Needed: 800,000 small gears a year, to sit on the motor shafts of a toy quadcopter and drive each propeller's wheel.

Heights are from the motor's end face.
- Shaft: 0.8 diameter, 3.3 long. Six knurl crests, 0.88 across, run from 0.5 to 2.6.
- Wheel: acetal, 32 teeth, module 0.3, 20° pressure angle, profile shift -0.4, teeth thinned by 0.1. Its axis is 6.15 away.
- The wheel's face lies from 0.5 to 1.6 and floats 0.2 up or down.
- Speed up to 43,000 rpm at 0.5 mN m; 1.6 mN m for 0.2 s when the propeller is blocked.
- The motor's face must not be rubbed.
- Dry running, indoors, with no maintenance.

The axis distance fixes the teeth: 2 x 6.15 / 0.3 - 32 = 9. So few teeth would be badly undercut, so I shift the profile outward by 0.4 module. That thickens the roots and matches the wheel's -0.4.

I mould it in PA6. Nylon runs dry against acetal with less wear than acetal on itself, and moulding gives the teeth at no extra operation. A blocked rotor puts 1.6 mN m / 1.35 mm = 1.2 N on the teeth, which is light for a 1.1 mm wide contact.

The face is 2.4 mm wide. Mounted 0.2 mm clear of the motor, it spans 0.2 to 2.6 mm, so the wheel's 0.3 to 1.8 mm is covered.

The 0.79 mm bore is only 0.01 mm tight on the plain shaft and does not strain the thin body much. The knurl crests bite 0.045 mm into it on each side and carry the torque. Both ends of the bore have a 0.1 mm chamfer for pressing on.

The part in OpenSCAD (millimetres):

```openscad
// Pinion. z = 0 is its lower end, which sits 0.2 above the motor's end face.

$fn = 96;

PINION_BORE = 0.79;
MODULE = 0.3;
PRESSURE_ANGLE = 20;
SHIFT = 0.4;
ADDENDUM = 0.95;
DEDENDUM = 1.4;
PINION_TEETH = 9;
PINION_WIDTH = 2.4;
BORE_CHAMFER = 0.1;
FLANK_STEPS = 12;
eps = 0.01;

function degrees(radians) = radians * 180 / PI;
function involute(roll) = degrees(tan(roll)) - roll;

// Involute teeth, the first on +x.
module gear_outline(teeth, shift, addendum) {
    pitch = MODULE * teeth / 2;
    base = pitch * cos(PRESSURE_ANGLE);
    root = pitch + MODULE * (shift - DEDENDUM);
    tip = pitch + MODULE * (shift + addendum);
    half = degrees(MODULE * (PI / 2 + 2 * shift * tan(PRESSURE_ANGLE)) / (2 * pitch))
        + involute(PRESSURE_ANGLE);

    function point(r, tooth, side) =
        let (a = 360 * tooth / teeth + side * (half - involute(acos(min(base / r, 1)))))
        [r * cos(a), r * sin(a)];

    radii = [root, for (i = [0 : FLANK_STEPS]) base + (tip - base) * i / FLANK_STEPS];
    last = len(radii) - 1;

    polygon([
        for (k = [0 : teeth - 1]) each [
            for (i = [0 : last]) point(radii[i], k, -1),
            for (i = [last : -1 : 0]) point(radii[i], k, 1)
        ]
    ]);
}

// Bore with a chamfer at both ends
module bore(r, width, c) {
    rotate_extrude()
        polygon([
            [0, -eps],
            [r + c + eps, -eps],
            [r, c],
            [r, width - c],
            [r + c + eps, width + eps],
            [0, width + eps]
        ]);
}

difference() {
    linear_extrude(PINION_WIDTH)
        gear_outline(PINION_TEETH, SHIFT, ADDENDUM);
    bore(PINION_BORE / 2, PINION_WIDTH, BORE_CHAMFER);
}
```
